This deck carries the turning gearbox of a palletizing robot inside its round base, whose wall is 700 mm across inside.

- The gearbox hangs through the deck. Its flange is 440 mm across and rests on top; its body below is 380 mm. Sixteen M16 threads, 30 mm deep, open downward on a 410 mm circle.
- The gearbox carries its own motor, so nothing else has to line up with its body. Seen from above, the motor points 16° clockwise of the stop, and one of the sixteen threads lies in that direction from the axis.
- Tilt is 4,500 N·m at rest and 5,900 N·m in motion. Drive torque peaks at 2,700 N·m.
- An end stop is welded on top at a radius of 278 mm. It takes 1,240 J over 75 mm.
- Three M12 × 1 proximity switches look up at a radius of 275 mm: one opposite the stop, two at 29° on either side of it. A dog 40 mm wide, under the turntable that the gearbox carries, runs over them. It turns 145° each way from the first switch, and the other two trip 1° past that, when the dog's leading face is still 3 mm short of their axes.
- An earth lead needs a screw point below.
- The turning axis must stand square to the seat. Yearly need: 120.

The gearbox needs a flat, stiff seat. The deck is a laser-cut ring of 25 mm S235, 699.6 mm across, which leaves 0.4 mm of play for welding it into the wall. After that weld and the end stop's, which would warp a finished seat, a seat 444 mm across is milled 2 mm deep, together with the bore, in one set-up.

The bore is 380.4 mm. A close fit would gain nothing, because no second part has to line up with the gearbox. A 0.8 mm chamfer leads the body in.

Sixteen 17.5 mm holes take M16 screws from below. The peak torque is 13 kN at their circle, or 0.8 kN a screw, which the clamped joint carries by friction. The switches screw into three M12 × 1 holes, and a blind M6 thread below takes the earth lead. Four 6.6 mm holes at 400 × 400 mm hold the deck on the mill.

The model, in CadQuery:

```python
"""Drum deck. The stop stands on +x."""

import math
import cadquery as cq

TURN_RANGE = 145
WELD_FIT = 0.4  # play of a disc that is welded into a shell
LEAD_IN = 0.8
DRUM_D = 720
DRUM_WALL = 10
DECK_T = 25
DECK_SEAT = 2
DECK_D = DRUM_D - 2 * DRUM_WALL - WELD_FIT
DECK_EARTH = (-50, -260)
TURN_BOX_D = 440
TURN_BOX_PILOT = 380
TURN_BOX_CIRCLE = 410
TURN_BOX_BOLTS = 16
DECK_BORE = TURN_BOX_PILOT + 0.4  # the gearbox carries its own motor, so its pilot needs no close fit
TURN_BOX_SEAT = TURN_BOX_D + 4
FLANGE_SCREWS = 16
DOG, DOG_RADIUS, DOG_TURN = (100, 40, 135), 275, -2.5 * 360 / FLANGE_SCREWS  # the dog's size, radius and angle
STOP_TURN = DOG_TURN + 180  # the stop stands opposite the dog's home
MOTOR_TURN = STOP_TURN - 16
SENSOR_D = 12
SENSOR_LEAD = 3
SWITCH_TRIP = 1  # degrees past the turning range
SMALL_THREAD = 11
PITCH = {4: 0.7, 5: 0.8, 6: 1, 8: 1.25, 10: 1.5, 12: 1.75, 14: 2, 16: 2, 20: 2.5}
CLEAR = {4: 4.5, 5: 5.5, 6: 6.6, 8: 9, 10: 11, 12: 13.5, 14: 15.5, 16: 17.5, 20: 22}
SIDES = (-1, 1)


def polar(radius, angle):
    return radius * math.cos(math.radians(angle)), radius * math.sin(math.radians(angle))


def corners_of(w, h):
    return [(x * w / 2, y * h / 2) for x in SIDES for y in SIDES]


def tapped(body, points, d, depth):
    """Blind threads, drilled three pitches deeper."""
    return (
        body.copyWorkplane(cq.Workplane("XY"))
        .pushPoints(points)
        .circle(d / 2)
        .cutBlind(depth)
        .pushPoints(points)
        .circle(round(d - PITCH[d] + 0.01, 1) / 2)
        .cutBlind(depth + 3 * PITCH[d])
    )


CLAMP_HOLES = corners_of(400, 400)  # hold the deck on the mill
LIMIT_TURN = 180 - TURN_RANGE - SWITCH_TRIP - math.degrees(math.asin((DOG[1] / 2 + SENSOR_LEAD) / DOG_RADIUS))  # just ahead of the dog's leading face
TURN_SWITCHES = [polar(DOG_RADIUS, angle) for angle in (180, -LIMIT_TURN, LIMIT_TURN)]  # home and both limits

deck = (
    cq.Workplane("XY")
    .circle(DECK_D / 2)
    .circle(DECK_BORE / 2)
    .extrude(DECK_T)
    .faces(">Z")
    .workplane(origin=(0, 0, DECK_T))
    .circle(TURN_BOX_SEAT / 2)
    .cutBlind(-DECK_SEAT)
)
deck = deck.edges("%CIRCLE").edges(cq.selectors.RadiusNthSelector(0)).edges(">Z").chamfer(LEAD_IN)
deck = (
    deck.faces(">Z")
    .workplane(origin=(0, 0, DECK_T))
    .pushPoints(CLAMP_HOLES)
    .hole(CLEAR[6])
    .polarArray(TURN_BOX_CIRCLE / 2, MOTOR_TURN - STOP_TURN, 360, TURN_BOX_BOLTS)
    .hole(CLEAR[16])
    .pushPoints(TURN_SWITCHES)
    .hole(SENSOR_D)
)
deck = tapped(deck, [DECK_EARTH], 6, SMALL_THREAD)

result = deck
```
